- One of four columns that carry the lift module above the chassis of a driverless lifting robot.
- Datum: the upper face of the floor plate, on the column's axis.
- Below: the floor plate, 8 mm thick. It may be bored up to 2 mm deep to locate the column, and has a countersunk M8 hole on the axis.
- Above: the flat underside of a 6 mm top plate at 231 mm, also with a countersunk M8 hole. Both plates use M8 x 20 screws.
- A sprung wheel carrier moves up and down 20 mm from the axis.
- Load: up to 1.2 kN downward, and 60 N sideways when the robot brakes.
- Indoors, dry.
- 1,200 a year.

The column mainly has to stand upright and not sway; the load itself is small. Bright S235 bar of 22 mm needs no turning on its outside, only facing, chamfering and tapping at both ends, then zinc plating. It stays 9 mm clear of the wheel carrier.

With both ends held square, 60 N moves the top by 60 x 231³ / (12 x 210,000 x 11,500) = 0.03 mm.

The length is 233 mm: 231 between the plates and 2 in the bored seat, which places the foot. At each end 6 mm of plate lies under the screw, so an M8 x 20 enters 14 mm. The thread is 17 deep, and the screw cannot bottom.

The model, in build123d:

```python
"""Upright. z = 0 is the end of its foot, 2 mm below the floor plate's upper face."""

from build123d import *

CLEARANCE = 25
COVER_Z = 270
FLOOR_T = 8
SEAT_DEPTH = 2
FLOOR_Z = CLEARANCE + FLOOR_T
UPRIGHT_D = 22
TOP_T = 6
TOP_Z = COVER_Z - TOP_T
PITCH = {3: 0.5, 4: 0.7, 5: 0.8, 6: 1, 8: 1.25}
UP = (0, 0, 1)
DOWN = (0, 0, -1)
RIGHT = (1, 0, 0)
FRONT = (0, 1, 0)
ON = (Align.CENTER, Align.CENTER, Align.MIN)
UNDER = (Align.CENTER, Align.CENTER, Align.MAX)


def at(x=0, y=0, z=0, way=UP, across=None):
    """A place whose z axis points along way."""
    return Location(Plane((x, y, z), x_dir=across or (FRONT if abs(way[0]) > 0.9 else RIGHT), z_dir=way))


def bores(places, d, depth, mode=Mode.SUBTRACT):
    with Locations(*places):
        Cylinder(d / 2, depth, align=UNDER, mode=mode)


def blind_taps(places, size, depth):
    bores(places, size, depth)
    bores(places, size - PITCH[size], depth + 3 * PITCH[size])


def round_bar(d, z0, z1, mode=Mode.ADD):
    with Locations((0, 0, z0)):
        Cylinder(d / 2, z1 - z0, align=ON, mode=mode)


d = UPRIGHT_D
length = TOP_Z - FLOOR_Z + SEAT_DEPTH
size = 8
depth = 17

with BuildPart() as bar:
    round_bar(d, 0, length)
    chamfer(bar.edges().filter_by(GeomType.CIRCLE), 0.5)
    blind_taps([at(0, 0, 0, DOWN), at(0, 0, length)], size, depth)

result = bar.part
```
